Water enters a boat's ducted thruster through a ring-shaped inlet, and weed and line come with it. The inlet needs a screen. Each boat has two: 600 a year.

- Duct: aluminium, inlet edge 98 mm across, with a flat lip from about 91 mm outward. Four M3 threads in the lip at radius 46, at 72, 162, 252 and 342 degrees.
- A fixed motor pod, 48 mm across, passes through the middle.
- A 10 mm cable leaves the pod at 90 degrees, 12 mm ahead of the lip, and bends back over the duct. The screen must come off forward without unplugging it.
- Four fixed arms lie directly behind the lip, at 0, 90, 180 and 270 degrees.
- A mat of weed may be sucked on with about 100 N.
- It should hinder the flow as little as possible.

Straight radial bars between two rings can be cut from one flat sheet. I use 2 mm 5052-H32 with bars 2 mm wide, tumbled to round their edges and anodised.

Bars sit every 18 degrees. The gaps grow from about 7 mm at the inner ring to 12 mm at the outer. One bar is left out at 90 degrees, and both rings are open there by some 14 mm, to pass the cable. The cable leaves the pod ahead of the guard and runs back outside it, so with a closed outer ring the guard would stay strung on the cable until that is unplugged. The gap between the bars there is up to 26 mm wide, but an arm stands behind it.

The 19 bars reach 18 mm inward. If 100 N hangs at their inner ends, each carries 5.3 N, and 5.3 x 18 / 1.33 = 72 MPa, against about 190 MPa yield. A lone bar would yield at some 14 N. The inner ring shares a point load with its neighbours, yet a hard tug on snagged line can still bend it. Four eyes take the screws. As the outer ring is open at 90 degrees, three bars hang on its free end beyond the screw at 162 degrees. Under the same 100 N they bend the 3.5 x 2 mm ring there to 70 MPa and twist it to 67 MPa, together about 135 MPa, which it bears.

CAD program (FreeCAD, mm):

```python
"""Weed guard. Bars between two rings, screwed to the duct's lip. Both rings are open ahead of one arm, so that the guard comes off forward past the cable."""

import math
import FreeCAD as App
import Part
from FreeCAD import Vector

CLEAR = {3: 3.4, 4: 4.5, 5: 5.5}  # clearance holes, ISO 273 medium
DUCT_R = 49
SEAT_R = 42.5
MOUTH_R = 3
ARM_ANGLES = (45, 135, 225, 315)
GUARD_T, GUARD_FINGERS, FINGER_W, GUARD_EYE, GUARD_RINGS = 2, 20, 2, 7.4, ((SEAT_R + MOUTH_R, DUCT_R), (25, 27.5))
GUARD_SCREW_R = 46
GUARD_SCREW_ANGLES = [angle - 360 / GUARD_FINGERS for angle in ARM_ANGLES]
CABLE_EXIT = (90, -12)
CABLE_SLOT = 14  # passes the 10 mm cable through the outer ring


def polar(radius, angles):
    return [Vector(radius * math.cos(math.radians(a)), radius * math.sin(math.radians(a)), 0) for a in angles]


def extrude(curves):
    wire = Part.Wire([curve.toShape() for curve in curves])
    return Part.Face(wire).extrude(Vector(0, 0, GUARD_T))


step, gap = 360 / GUARD_FINGERS, CABLE_EXIT[0]
outer, inner = (sum(ring) / 2 for ring in GUARD_RINGS)

# outer ring, open at the cable slot
bore, rim = [], []
for radius, points in zip(GUARD_RINGS[0], (bore, rim)):
    half = math.degrees(math.asin(CABLE_SLOT / 2 / radius))
    points.extend(polar(radius, (gap + half, gap + 180, gap - half)))
outer_ring = extrude([
    Part.Arc(*rim),
    Part.LineSegment(rim[2], bore[2]),
    Part.Arc(*reversed(bore)),
    Part.LineSegment(bore[0], rim[0]),
])

# inner ring, open between the bars beside the cable
bore, rim = [polar(radius, (gap + step, gap + 180, gap - step)) for radius in GUARD_RINGS[1]]
end_r = GUARD_RINGS[1][1] - inner
first, last = polar(inner, (gap + step, gap - step))
first_tip = first + polar(end_r, [gap + step - 90])[0]
last_tip = last + polar(end_r, [gap - step + 90])[0]
inner_ring = extrude([
    Part.Arc(*rim),
    Part.Arc(rim[2], last_tip, bore[2]),  # round ends beside the cable
    Part.Arc(*reversed(bore)),
    Part.Arc(bore[0], first_tip, rim[0]),
])

finger = Part.makeBox(outer - inner, FINGER_W, GUARD_T, Vector(inner, -FINGER_W / 2, 0))
fingers = [finger.rotated(Vector(0, 0, 0), Vector(0, 0, 1), gap + i * step) for i in range(1, GUARD_FINGERS)]

screws = polar(GUARD_SCREW_R, [angle - ARM_ANGLES[0] for angle in GUARD_SCREW_ANGLES])
eyes = [Part.makeCylinder(GUARD_EYE / 2, GUARD_T, p) for p in screws]
holes = [Part.makeCylinder(CLEAR[3] / 2, GUARD_T + 2, p - Vector(0, 0, 1)) for p in screws]

guard = outer_ring.multiFuse([inner_ring] + fingers + eyes).removeSplitter()
guard = guard.cut(holes)

result = guard
Part.show(result)
```
